Please design the panel that closes the cable window at the back of a robot's foot and carries its connectors. Measure y from the foot's centre plane and z from its underside.

- Window: y ±78, z 44 to 160. Flat face for the panel: y ±94, z 30 to 175, with M5 threads at y ±85 and z 40, 102 and 164.
- Two sockets: bodies 63 × 33 mm, M4 screws on 83 × 32 mm, 57 mm high over their levers.
- One battery case: body 58 mm square, flange 62 × 80 mm, M4 screws 70 mm apart.
- An M5 earth stud.
- A cable carrier inside, on two M5 screws at y 26, z 55 and 69.
- A split grommet for a 26 mm hole. Its cables run unbroken to the tool and are already in place when the panel goes on.

Plugs are pulled by hand. Dry workshop; 200 a year.

The unbroken cables decide the outline: a closed hole could not be passed over them. The grommet's 26 mm hole therefore opens to the lower edge through a slot. Its neck is 24 mm, which keeps the grommet in, and it flares to 30 mm at the edge to lead the cables in.

The rest is a flat plate, 184 by 140 mm, cut by laser from DC01 and powder coated. At 4.76 mm thick it gives the M4 screws nearly six turns of thread, so sockets and battery case need no nuts inside the foot.

The sockets sit one above the other at y −33, 64 mm apart, which leaves 7 mm between their levers. The battery case takes the upper half of the other side, at y 47, z 122. The grommet lies below it at y 62, z 58, just above the window's sill. The earth stud fits between them. Powder insulates, though: coated all over, the panel gives the stud no sure earth, nor does it pass one to the foot. The coater therefore masks the whole back, a 14 mm circle round the stud's hole in front and the M4 threads. The stud's head then bears on bare steel behind, and its nut in front. The foot's designer is asked to keep paint off the flat face too, over its full y ±94 and z 30 to 175, so that metal lies on metal. Bare DC01 can rust even in a dry workshop, so it gets a thin film of grease before the panel goes on. Six 5.5 mm holes take the fixing screws.

The part in CadQuery (millimetres):

```python
"""Connector panel, drawn lying flat: x is the brief's y, y is its z, and the outer face lies on z = 0."""

import cadquery as cq

SHEET = 3.04
CLEARANCE = {3: 3.4, 4: 4.5, 5: 5.5, 6: 6.6, 8: 9, 10: 11, 12: 13.5, 16: 18}


def grid(us, vs):
    return [(u, v) for u in us for v in vs]


PANEL_SPOTS = grid((-85, 85), (40, 102, 164))
PANEL_THICK = 4.76
EARTH_AT = (40, 74)  # free of powder: 14 mm round this hole on the outer face, the whole back, and the M4 threads
BEND = 2 * SHEET  # what a bend takes of the flat
SOCKET_SPOTS, SOCKET_SCREWS = [(-33, 134), (-33, 70)], (83, 32)  # size 10B bulkhead housings, 57 over their levers
BATTERY_AT, BATTERY_CASE, GROMMET_AT, GROMMET_HOLE = (47, 122), 58, (62, 58), 26
SOCKET_SCREW_SPOTS = [(y + a * SOCKET_SCREWS[0] / 2, z + b * SOCKET_SCREWS[1] / 2) for y, z in SOCKET_SPOTS for a, b in grid((-1, 1), (-1, 1))]
BATTERY_SCREW_SPOTS = [(BATTERY_AT[0], BATTERY_AT[1] + side * 35) for side in (-1, 1)]
TONGUE_AT, TONGUE_LOW, TONGUE_SCREWS = 8, 48, [(7, 12), (21, 12)]
TONGUE_SCREW_SPOTS = [(TONGUE_AT + BEND + h, TONGUE_LOW + s) for s, h in TONGUE_SCREWS]

# the tool's lines and their grommet go in from the edge
keyhole = (
    cq.Workplane("XY", origin=(*GROMMET_AT, 0))
    .moveTo(-15, -26)
    .lineTo(-12, -7)
    .lineTo(-GROMMET_HOLE / 2, -4)
    .lineTo(-GROMMET_HOLE / 2, 0)
    .threePointArc((0, GROMMET_HOLE / 2), (GROMMET_HOLE / 2, 0))
    .lineTo(GROMMET_HOLE / 2, -4)
    .lineTo(12, -7)
    .lineTo(15, -26)
    .close()
    .extrude(PANEL_THICK)
)

socket_windows = (
    cq.Workplane("XY")
    .pushPoints(SOCKET_SPOTS)
    .rect(65, 35)
    .extrude(PANEL_THICK)
    .edges("|Z")
    .fillet(3)
)

battery_window = (
    cq.Workplane("XY")
    .center(*BATTERY_AT)
    .rect(BATTERY_CASE + 0.6, BATTERY_CASE + 0.6)
    .extrude(PANEL_THICK)
    .edges("|Z")
    .fillet(6)
)

panel = (
    cq.Workplane("XY")
    .center(0, 102)
    .rect(184, 140)
    .extrude(PANEL_THICK)
    .edges("|Z")
    .fillet(6)
    .cut(keyhole)
)

# the keyhole's mouth, then its throat
panel = panel.edges("|Z").edges(cq.selectors.BoxSelector((46, 31, 0), (78, 33, PANEL_THICK))).fillet(1)
panel = panel.edges("|Z").edges(cq.selectors.BoxSelector((48, 53, 0), (76, 55, PANEL_THICK))).fillet(12)

result = (
    panel.cut(socket_windows)
    .cut(battery_window)
    .faces(">Z")
    .workplane(origin=(0, 0, 0))
    .pushPoints(PANEL_SPOTS + TONGUE_SCREW_SPOTS + [EARTH_AT])
    .hole(CLEARANCE[5])
    .faces(">Z")
    .workplane(origin=(0, 0, 0))
    .pushPoints(SOCKET_SCREW_SPOTS + BATTERY_SCREW_SPOTS)
    .hole(4)  # M4 threads
)
```
